- Keeps two shaft seals apart in an underwater motor's nose, so that an oil chamber stays open between them.
- The seals are 10 × 22 × 7 and sit in a 22 mm bore, with 6.3 mm left between their faces. Their stiff cases begin about 19 mm across; the soft lips inside them reach out to 14.5 mm across.
- The shaft is 9.9 across and turns.
- Oil enters through a 3 mm hole into a groove in the bore, 23.6 across and 5 wide, which lies between the seals. It must reach the shaft however the part is turned.
- At the 15 bar proof test the outer seal pushes inward with 455 N, and this part passes the force on to the inner seal.
- It always lies in oil. 200 a year.

This is a spacer that must carry 455 N and let oil through. It is turned from 6061 bar and parted off at 6 mm, which leaves 0.3 mm of play between the seals. It needs no coating in oil.

The outside is 21.8 mm, an easy slip fit in the 22 mm bore. The bore is 18 mm: the wall then stands under the seals' stiff cases, reaches only about 0.5 mm inside them and stays 1.7 mm clear of the lips, and the space round the shaft is left to the oil.

Two cross holes of 2.5 mm join the outer groove to the chamber. The groove runs all the way round, so the holes need no lining up with the filler. At the holes the wall still has 109 mm², and 455 / 109 = 4.2 MPa is very little for aluminium. Both outer edges are chamfered 0.3 mm.

The part in CadQuery (millimetres):

```python
"""Lantern ring."""

import cadquery as cq

SEAL_D = 22
LANTERN_L = 6
LANTERN_HOLE = 2.5

lantern = (
    cq.Workplane("XY")
    .circle((SEAL_D - 0.2) / 2)
    .extrude(LANTERN_L)
    .edges("%CIRCLE")
    .chamfer(0.3)
    .faces(">Z")
    .workplane()
    .hole(18)
)

# one drilling across the ring makes both holes
drilling = (
    cq.Workplane("YZ", origin=(0, 0, LANTERN_L / 2))
    .circle(LANTERN_HOLE / 2)
    .extrude(SEAL_D, both=True)
)

result = lantern.cut(drilling)
```
